- Keeps a welding robot's torch cable from chafing where it passes the steel tool flange.
- The cable is 28 mm thick. It bends and twists as the wrist moves, and needs as wide a way through as can be had.
- Datum: the flange's outer face. From there a 46 mm bore runs 50 mm inward and ends in a steel edge. The wrist beyond it is open to 52 mm across.
- Outside, a ring bolted to the flange has a 44 mm bore and, against the datum, a recess 49.3 mm across and 3 mm deep.
- The part must come out for renewal once that ring is off.
- Warm, dusty, some grease.
- 1,000 a year, plus spares.

A cable that twists against steel wears through its jacket, so the bore gets a slippery lining. Acetal slides well without grease and machines cleanly. The part is round throughout, so it is turned from tube.

The cable wants width, so the wall is as thin as is sensible: 45.9 mm outside, for a slip fit in the bore, and 44 mm inside, flush with the ring in front. That leaves just under 1 mm, which is enough because the steel backs it almost everywhere.

The sleeve reaches 52 mm inward, 2 mm past the end of the bore, so that the cable bends over plastic and not over the steel edge. The corners of a 0.3 mm chamfer would scrape the jacket there, so the bore's inner edge is rounded to a radius of 0.6 mm, which is all that the wall has room for beside the outer chamfer, and polished.

A collar, 49 mm across and 2.9 mm thick, lies in the recess and is trapped by the ring. Were it exactly as thick as the recess is deep, one turned a little thick would hold the ring off the flange; so it is 0.1 mm thinner, with nothing over and 0.1 mm under allowed. It needs no glue or screws, and a worn sleeve is pulled out by hand once it has cooled: some 22 °C above the shop's temperature, acetal has outgrown the steel by the 0.1 mm of play. Small chamfers break its other edges.

CAD program (build123d, mm):

```python
"""Cable sleeve. Keeps the torch cable from chafing in the hollow flange.

z = 0 at the wrist's centre; the flange's outer face lies at z = -100, and +z points inward.
"""

import math
from typing import NamedTuple
from build123d import *

HAND = 100  # wrist centre to the flange
TIGHT = 0.008  # a k5 shaft in its bearing


def spot(facing, at, point=(0, 0)):
    """The point in space that lies at so much along the axis of facing, such as "-y"."""
    u, v = point
    return {"x": (at, u, v), "y": (u, at, v), "z": (u, v, at)}[facing[1]]


def stand(facing, at, point=(0, 0), spin=0):
    """The place of a piece whose own z looks that way."""
    way = spot(facing, int(facing[0] + "1"))
    return Plane(spot(facing, at, point), x_dir=(0, 1, 0) if facing[1] == "x" else (1, 0, 0), z_dir=way).location * Rot(0, 0, spin)


LEAD_IN = 0.5
LIP_SLOPE = math.tan(math.radians(25))  # of the cone on which a shaft enters a lip seal (DIN 3760)


def spun(section):
    """The solid of a section (radius, z) about z."""
    return Solid.revolve(Face(Wire.make_polygon([(r, 0, z) for r, z in section])), 360, Axis.Z)


def cut(*features):
    """Takes holes and bores out of the part that is being built."""
    for feature in features:
        tool = spun(feature.section())
        add([tool.moved(feature.frame * stand(feature.facing, feature.at, point)) for point in feature.points], mode=Mode.SUBTRACT)


class Turned(NamedTuple):
    """A round piece from z = start up: the steps (diameter, z of its top) of its outside and of its bore."""

    start: float
    outside: list
    inside: list = []
    edge: float = LEAD_IN
    cones: tuple = (0, 0)  # what a seal's lead-in takes off the diameter of its lower and of its upper end

    def flank(self, steps, way):
        """Points (radius, z) up one flank, with every outer corner chamfered; way is 1 outside and -1 in the bore."""
        points, z = [], self.start
        for k, (d, top) in enumerate(steps):
            r = d / 2
            for end, other, turn in ((z, k - 1, 1), (top, k + 1, -1)):
                drop = (d - steps[other][0]) * way / 2 if 0 <= other < len(steps) else 99
                edge = min(self.edge, drop / 2, (top - z) / 3)
                cone = self.cones[turn < 0] / 2 if drop == 99 else 0
                if cone and way < 0:  # the rim between cone and bore may be narrow
                    edge = min(edge, 0.4 * (self.outside[min(turn, 0)][0] / 2 - cone - r))
                if cone and way > 0:
                    points += [(r - cone, end), (r, end + turn * cone / LIP_SLOPE)][::turn]
                elif drop > TIGHT:
                    points += [(r - way * edge, end), (r, end + turn * edge)][::turn]
                else:  # an inner corner, or the ramp onto a bearing's seat
                    points.append((r, end + turn * self.edge * (drop > 0)))
            z = top
        return points

    def section(self):
        bore = self.flank(self.inside, -1)[::-1] if self.inside else [(0, self.outside[-1][1]), (0, self.start)]
        return self.flank(self.outside, 1) + bore


def turn(piece):
    """Adds a turned body to the part that is being built."""
    revolve(Face(Wire.make_polygon([(r, 0, z) for r, z in piece.section()])), Axis.Z)


def make_turned(piece, *holes):
    with BuildPart() as part:
        turn(piece)
        cut(*holes)
    return part.part


WRIST_FLOOR = -49
J6_BORE = 46
TORCH_BORE = 44
COLLAR_D = 49
COLLAR_T = 2.9  # +0/-0.1, in a recess 3 deep
ROUNDING = 0.6  # of the bore's inner edge, over which the cable bends; polished
SLEEVE = Turned(-HAND - COLLAR_T, [(COLLAR_D, -HAND), (J6_BORE - 0.1, WRIST_FLOOR + 1)], edge=0.3)  # before it is bored


def make_cable_sleeve():
    """The bore is cut last: its inner edge is then square, and takes the rounding."""
    r, start, edge = TORCH_BORE / 2, SLEEVE.start, SLEEVE.edge
    with BuildPart() as sleeve:
        add(make_turned(SLEEVE))
        add(spun([(0, start), (r + edge, start), (r, start + edge), (r, 0), (0, 0)]), mode=Mode.SUBTRACT)
        fillet(sleeve.faces().sort_by(Axis.Z)[-1].inner_wires()[0].edges(), ROUNDING)
    return sleeve.part


result = make_cable_sleeve()
```
